The driven rotor of an oil-injected screw compressor. z runs from the housing's mounting face.

- Mating rotor: five lobes, 52 across, pitch radius 25, axis 45 away, twisted 240° right-handed over 75.84. Both profiles come from one rack, 12 high above the pitch line and 1 below.
- Chamber: 64.12 across, z 30 to 106. Gap at the outlet end 0.03 to 0.05.
- Walls round the shaft: an end ring, bore 29, z 25 to 30; the discharge flange, bore 26.2, z 106 to 121.
- Inlet bearing: bore 20, z 11 to 25. Outlet: a 0.5 shim, three bearings of bore 20 from z 124 to 166, then a lock nut M20x1, 6 wide.
- Seal sleeve: bore 20, z -15.5 to 11, kept by a circlip.
- Pulley bush: bore 19, from z -53.65, with a key 6 x 6 x 22.
- Drive: 9.9 N m at 4,250 rpm; belts pull 600 N at z -40.
- 1,500 a year.

With pitch radii of 20 and 25, five lobes on the partner mean four here. They stand 12 above the pitch circle, so the true profile is 64 across, and they twist 300° left-handed to match the partner's 240°. Flanks and tips lie 0.03 inside the true profile, so the pair runs on an oil film; the rotor is 63.94 across and clears the chamber's wall by 0.09.

The lobes are 75.84 long: 0.04 free at the outlet end, set by the shim, and 0.12 at the inlet. Shaft and lobes are one piece of C45. It is turned, the flutes are milled with ball cutters, and the 20 journals are ground, with reliefs at their shoulders.

The belt pull bends the shaft most at the 19.4 relief beside the inlet bearing: about 33 N m there gives 46 MPa, modest for C45 even reversing every turn. Behind the bearings the shaft grows to 26, which gives them their shoulders and clears the flange's bore by 0.1 all round.

The model, in CadQuery:

```python
"""Male rotor."""

from math import cos, pi, sin, sqrt
import cadquery as cq

SLIDE_T = 6.35
SHAFT_L = 60
SHAFT_END = SLIDE_T - SHAFT_L
BUSH_BORE, KEY_W, KEY_H, KEY_L, KEY_Z, KEY_IN_SHAFT = 19, 6, 6, 22, 14, 3.5  # bush 1210
MALE_LOBES = 4
MALE_PR = 20
WRAP = 300
LOBE_H, LOBE_ROOT, TRAILING_W = 12, 1, 11.7
FLANK_GAP = 0.03  # off each rotor; flanks and tips are milled to within 0.01 and the rotors paired, in place of profile grinding
END_GAP = 0.04
INLET_GAP = 0.12
RACK_PITCH = 2 * pi * MALE_PR / MALE_LOBES
LEADING_W = RACK_PITCH - TRAILING_W
RACK = (((-TRAILING_W, -LOBE_ROOT), (-7, -LOBE_ROOT), (-11, 2.2), (-6.5, 2.1), (-8.3, LOBE_H), (0, LOBE_H)),
        ((0, LOBE_H), (8, LOBE_H), (LEADING_W - 9, -LOBE_ROOT), (LEADING_W, -LOBE_ROOT)))
CHAMBER_Z, HOUSING_L = 30, 106
LOBES_Z = (CHAMBER_Z + INLET_GAP, HOUSING_L - END_GAP)
ROTOR_L = LOBES_Z[1] - LOBES_Z[0]
BEARING_BORE, BEARING_W, SHOULDER = 20, 14, 26  # ISO 15 size 204
END_RING_T = 5
MALE_INLET_Z = CHAMBER_Z - END_RING_T - BEARING_W
SEAT_FIT = 0.011
CENTRE_HOLE = 5
SHIM_T = 0.5  # before the outlet bearings; picked for each rotor to give END_GAP
FLANGE_L = 62
CLAMP_T = 2.8
COVER_GAP = 0.8
COVER_Z = HOUSING_L + FLANGE_L + COVER_GAP
THRUST_Z = COVER_Z - CLAMP_T
SHIM_Z = THRUST_Z - 3 * BEARING_W - SHIM_T
NUT_W = 6
SLEEVE_L, CIRCLIP_SEAT, CIRCLIP_GROOVE = 26.5, 19, 1.3  # inner ring IR 20 x 25 x 26.5; DIN 471 20 x 1.2
SLEEVE_Z = MALE_INLET_Z - SLEEVE_L


def stepped(start, *steps):
    """A round bar from z = start, through steps of (diameter, z where it ends)."""
    points, z0 = [(0, start)], start
    for d, z1 in steps:
        points += [(d / 2, z0), (d / 2, z1)]
        z0 = z1
    points.append((0, z0))
    return cq.Workplane("XZ").polyline(points).close().revolve(360, (0, 0, 0), (0, 1, 0))


def male_shaft():
    """Shaft end 19, still without its keyseat; a groove to DIN 471 before the sleeve; thread M20x1."""
    seat, relief, inlet = BEARING_BORE + SEAT_FIT, BEARING_BORE - 0.6, MALE_INLET_Z + BEARING_W
    end = THRUST_Z + NUT_W + 2
    shaft = stepped(
        SHAFT_END,
        (BUSH_BORE + SEAT_FIT, SLEEVE_Z - 4.5),
        (seat, SLEEVE_Z - CIRCLIP_GROOVE),
        (CIRCLIP_SEAT, SLEEVE_Z),
        # seats m5 with grinding reliefs at both shoulders, and the lock nut's thread
        (seat, inlet - 2),
        (relief, inlet),
        (SHOULDER, SHIM_Z),
        (relief, SHIM_Z + 2),
        (seat, THRUST_Z - 1.5),
        (BEARING_BORE - 1.6, THRUST_Z + 0.5),
        (BEARING_BORE, end),
    )
    shaft = shaft.faces("<Z or >Z").edges().chamfer(0.8)
    for z, way in ((SHAFT_END, 1), (end, -1)):
        centre = cq.Solid.makeCone(CENTRE_HOLE / 2, 0, CENTRE_HOLE * sqrt(3) / 2,
                                   pnt=cq.Vector(0, 0, z), dir=cq.Vector(0, 0, way))
        shaft = shaft.cut(cq.Workplane(obj=centre))
    return shaft


def keyseat():
    return (
        cq.Workplane("XZ", origin=(0, BUSH_BORE / 2 - KEY_IN_SHAFT, 0))
        .center(0, SHAFT_END + KEY_Z)
        .slot2D(KEY_L, KEY_W, 90)
        .extrude(-KEY_H)
    )


def flank(points, steps, turn):
    """Points of one flank of the rack, less the flank gap, rolled on the pitch circle and turned about z."""
    curve = cq.Edge.makeBezier([cq.Vector(*p) for p in points])
    rolled = []
    for k in range(steps + 1):
        way, p = curve.tangentAt(k / steps), curve.positionAt(k / steps)
        px, py = p.x + way.y * FLANK_GAP, p.y - way.x * FLANK_GAP
        contact = -py * way.y / way.x
        x, a = MALE_PR + py, (px - contact) / MALE_PR + turn
        rolled.append((x * cos(a) - contact * sin(a), x * sin(a) + contact * cos(a)))
    return rolled


def lobes():
    """The rotor's body: the rack, less the flank gap, rolled on its pitch circle and twisted."""
    section = cq.Workplane("XY", origin=(0, 0, LOBES_Z[0]))
    for k in range(MALE_LOBES):
        for points, steps in zip(RACK, (48, 24)):
            section = section.spline(flank(points, steps, 2 * pi * k / MALE_LOBES))
    return section.wire().twistExtrude(ROTOR_L, -WRAP)


result = male_shaft().cut(keyseat()).union(lobes())
```
